In a rodless air cylinder, this band seals the barrel's slot from inside. Where the carriage's neck passes, it is peeled out and led underneath; behind the neck it snaps back. Heights are from the bore's axis, lengths from mid-barrel.

Requirements:
- Complete the round 50 mm bore, so that standard piston seals run over it.
- Seat in the barrel: 14 mm wide at height 24 mm, sloping to a throat 5.5 mm wide at 26.8 mm. Above a ledge at 27.1 mm the slot widens to 8.6 mm.
- Stay up when the chamber is vented; seal at 8 bar, and at about 10 bar where air is trapped to brake the piston.
- Pass 10.5 mm lower under the neck's roof, which is at height 18.5 mm and reaches 48 mm either side of the neck's middle. Ramps beyond it press the band down out of the slot from above, with the corner of its line at 56 mm.
- Barrel 520 mm long; M4 clamp screws 30.5 mm beyond each end, in clamps that reach to 36.5 mm.
- Unoiled air, -20 to +80 °C.
- 1,000 a year.

The band must bend with every stroke and still bridge a 5.5 mm throat, so it is a solid profile in polyurethane (TPU), 50 Shore D, extruded and pierced.

Its underside has the bore's 25 mm radius. The two wings copy the seat's slope, so air presses them onto it. They are 1.95 mm thick at the throat. At 10 bar the throat sees 1.0 × 5.5 = 5.5 N per mm of length, or 1.4 MPa of shear over both wings.

A barb of 0.3 mm on each side catches over the ledge and holds the band without air. The crest tapers to 5 mm above the barbs, to find the throat when it snaps in.

The band is made straight and is drawn as fitted, 584 mm along its line between the screw holes. From 20 to 80 °C TPU grows about 0.8% more than the aluminium barrel, here some 4.5 mm, and a band made to its fitted length would go slack and buckle out of its seat. So its holes are pierced 578 mm apart, and the band is stretched by 1% as it is clamped. It dips at 18° with 40 mm bends, and its crest then clears the roof by 0.5 mm. It ends 38 mm beyond the barrel, with 4.2 mm holes for the clamp screws.

CAD program (OpenSCAD, mm):

```openscad
// Inner band, as fitted. The bore's axis is at z = AXIS_Z and mid-barrel at x = 0; the neck's middle is drawn at x = POSE.
// It is made straight, 593 long with its holes 578 apart, and is stretched by 1% between them as it is clamped.

$fn = 192;

BORE = 50;
BARREL_L = 520;
AXIS_Z = 50;
POSE = -20;
THROAT_W = 5.5;
THROAT_Z = 76.8;
LEDGE_Z = 77.1;
INNER_W = 14;
INNER_TOP = 78.5;
INNER_END = 38;
BARB = 0.3;
CREST_W = 5;
INNER_Z = AXIS_Z + sqrt(pow(BORE, 2) - pow(INNER_W, 2)) / 2;  // where its edges meet the bore
KNEE_X = 56;  // the elastic bow that travels with the neck
DIP = 10.5;
INNER_SLOPE = 18;
INNER_R = 40;
ANCHOR_SCREW_X = 30.5;
M4_CLOSE = 4.2;

end = BARREL_L / 2 + INNER_END;

// The points of a right half, and back down the left.
function mirrored(half) =
    concat(half, [for (i = [len(half) - 1 : -1 : 0]) [-half[i][0], half[i][1]]]);

// One side of the inner band's seat: from the bore up the slope, through the throat and over the ledge.
function band_seat(ledge) =
    let (throat = THROAT_W / 2)
    [[INNER_W / 2, INNER_Z], [throat, THROAT_Z], [throat, LEDGE_Z],
     [throat + ledge, LEDGE_Z + ledge]];

// Corners of the band's line. It is straight when free, and is drawn as it springs under the neck.
function bow(z, lift, slope, end) =
    let (foot = KNEE_X + abs(lift) / tan(slope))
    [[-end, z], [POSE - foot, z], [POSE - KNEE_X, z + lift],
     [POSE + KNEE_X, z + lift], [POSE + foot, z], [end, z]];

// Its underside completes the bore. Air presses its wings on the seat; without air two barbs hold it up.
function inner_band_section() =
    let (
        half_angle = asin(INNER_W / BORE),
        steps = 2 * ceil($fn * half_angle / 360)
    )
    concat(
        mirrored(concat(band_seat(BARB), [[CREST_W / 2, INNER_TOP]])),
        [for (i = [1 : steps - 1])
            let (a = half_angle * (2 * i / steps - 1))
            [BORE / 2 * sin(a), AXIS_Z + BORE / 2 * cos(a)]]
    );

function heading(p, q) = atan2(q[1] - p[1], q[0] - p[0]);

// Stations [x, z, heading] round the corner q of a line from p to r.
function rounded_corner(p, q, r, radius) =
    let (
        a0 = heading(p, q),
        a1 = heading(q, r),
        side = sign(a1 - a0),
        t = radius * tan(abs(a1 - a0) / 2),
        cx = q[0] - t * cos(a0) - side * radius * sin(a0),
        cz = q[1] - t * sin(a0) + side * radius * cos(a0),
        steps = ceil($fn * abs(a1 - a0) / 360)
    )
    [for (i = [0 : steps])
        let (a = a0 + (a1 - a0) * i / steps)
        [cx + side * radius * sin(a), cz - side * radius * cos(a), a]];

// Stations along a whole line with rounded corners.
function rounded_line(points, radius) =
    let (last = len(points) - 1)
    concat(
        [[points[0][0], points[0][1], heading(points[0], points[1])]],
        [for (i = [1 : last - 1])
            each rounded_corner(points[i - 1], points[i], points[i + 1], radius)],
        [[points[last][0], points[last][1], heading(points[last - 1], points[last])]]
    );

// Carries a section, drawn in y and z about the height z0, square to the line.
module sweep(section, stations, z0) {
    n = len(section);
    m = len(stations);
    polyhedron(
        points = [for (s = stations, p = section)
            [s[0] - (p[1] - z0) * sin(s[2]), p[0], s[1] + (p[1] - z0) * cos(s[2])]],
        faces = concat(
            [[for (i = [0 : n - 1]) i]],
            [for (j = [0 : m - 2], i = [0 : n - 1])
                let (k = (i + 1) % n)
                [j * n + i, (j + 1) * n + i, (j + 1) * n + k, j * n + k]],
            [[for (i = [n - 1 : -1 : 0]) (m - 1) * n + i]]
        ),
        convexity = 6
    );
}

difference() {
    sweep(inner_band_section(),
          rounded_line(bow(INNER_Z, -DIP, INNER_SLOPE, end), INNER_R),
          INNER_Z);
    for (side = [-1, 1])
        translate([side * (BARREL_L / 2 + ANCHOR_SCREW_X), 0, AXIS_Z])
            cylinder(d = M4_CLOSE, h = BORE);
}
```
